The front bumper of an indoor robot is an ABS shell in two halves that meet at the middle of the nose, and this part joins them from inside and carries their load down to a flat steel plate. With the plate's top on the centre line as the datum, and distances taken forward from the drive axle, the shell's inner face is about 270 ahead, leans back 2.8 degrees and is curved to a radius of about 1,370 in plan; M4 screws come up through the plate 28 to each side, 252 ahead, and from 15 to 40 to each side the plate is clear back to 205; a floor sensor and a sliding guide stand in the middle, and farther out the plate reaches back only to 234. A shin may push back with 300 N, 61 above the datum and up to 50 to either side; 150 a year.

It is one piece across both halves, so the seam carries no load. A wall 4 thick, 124 wide and 58 high follows the inside of the nose, with room for the cement, and gives each half 62 of bonding width.

The push tips the brace backward. Two ribs, 12 thick, stand over the screws and reach back to 212, so the plate supports them 40 behind the screws. With the push 50 off the middle, the nearer rib takes up to 420 N, and its screw 420 × 61 / 40 = 640 N. That calls for a metal insert in a hole 12 deep.

Printed ABS suits the curved face at this number, and it bonds to an ABS shell. It prints standing on its seat, so tipping pulls across the layers. The ribs taper from 58 deep at the foot to 7 at the top, which keeps that pull at 13 MPa or less without counting the wall.

CAD program (CadQuery, mm):

```python
"""Nose brace. Bonded inside both bumper halves; its ribs reach back over the steel plate.

The front is -y. The origin is on the ground under the drive axle, so the plate's top is at z = 74.
"""

import cadquery as cq


def both(points):
    """Each point and its twin on the left."""
    return [(s * p[0], *p[1:]) for s in (1, -1) for p in points]


WALL = 3  # as formed
BOND = 0.2
NOSE_AXIS = 1100
NOSE = ((284, 20), (275, 35), (270, 139), (261, 148), (160, 159))
FLOOR_Z = 60
FLOOR_T = 6
FLOOR_TOP = FLOOR_Z + FLOOR_T
WASHER_T = 5
BOW_T = 3
BOW_Z = FLOOR_TOP + WASHER_T
BOW_TOP = BOW_Z + BOW_T
BRACE, BRACE_RIB, BRACE_TOE, BRACE_SCREWS = (124, 4, 58), 12, -212, both([(28, -252)])  # backs the nose across its seam
LUG_BOSS = 12


def inset_line(points, inset):
    """A chain of straight lines, moved to its left."""
    ways = [(cq.Vector(*b) - cq.Vector(*a)).normalized() for a, b in zip(points, points[1:])]
    lefts = [cq.Vector(-w.y, w.x) for w in (ways[0], *ways, ways[-1])]
    moved = [cq.Vector(*p) + (a + b) * (inset / (1 + a.dot(b))) for p, a, b in zip(points, lefts, lefts[1:])]
    return [(p.x, p.y) for p in moved]


def turned(profile, axis_y=0):
    """A body turned about an upright axis; the profile gives distance ahead of the middle, and height."""
    points = [(r + axis_y, z) for r, z in profile]
    return (
        cq.Workplane("YZ")
        .polyline([*points, (0, points[-1][1]), (0, points[0][1])])
        .close()
        .revolve(360, (0, 0), (0, 1))
        .translate((0, axis_y, 0))
    )


def room(inset):
    return turned(inset_line(NOSE, inset), NOSE_AXIS)


wide, thick, high = BRACE
front, top, (x, y) = -NOSE[0][0], BOW_TOP + high, BRACE_SCREWS[0]

brace = (
    cq.Workplane("XY", origin=(0, front, BOW_TOP))
    .box(wide, y - front, high, centered=(True, False, False))
    .cut(room(WALL + thick))
)
for rib_x, _ in BRACE_SCREWS:
    rib = (
        cq.Workplane("YZ", origin=(rib_x, 0, 0))
        .polyline([(front, BOW_TOP), (BRACE_TOE, BOW_TOP), (BRACE_TOE, BOW_TOP + 8), (y - 8, top), (front, top)])
        .close()
        .extrude(BRACE_RIB / 2, both=True)
    )
    brace = brace.union(rib)

screws = cq.Workplane("XY").pushPoints(BRACE_SCREWS).circle(5 / 2).extrude(BOW_TOP + LUG_BOSS)
brace = brace.intersect(room(WALL + BOND / 2)).cut(screws)

result = brace
```
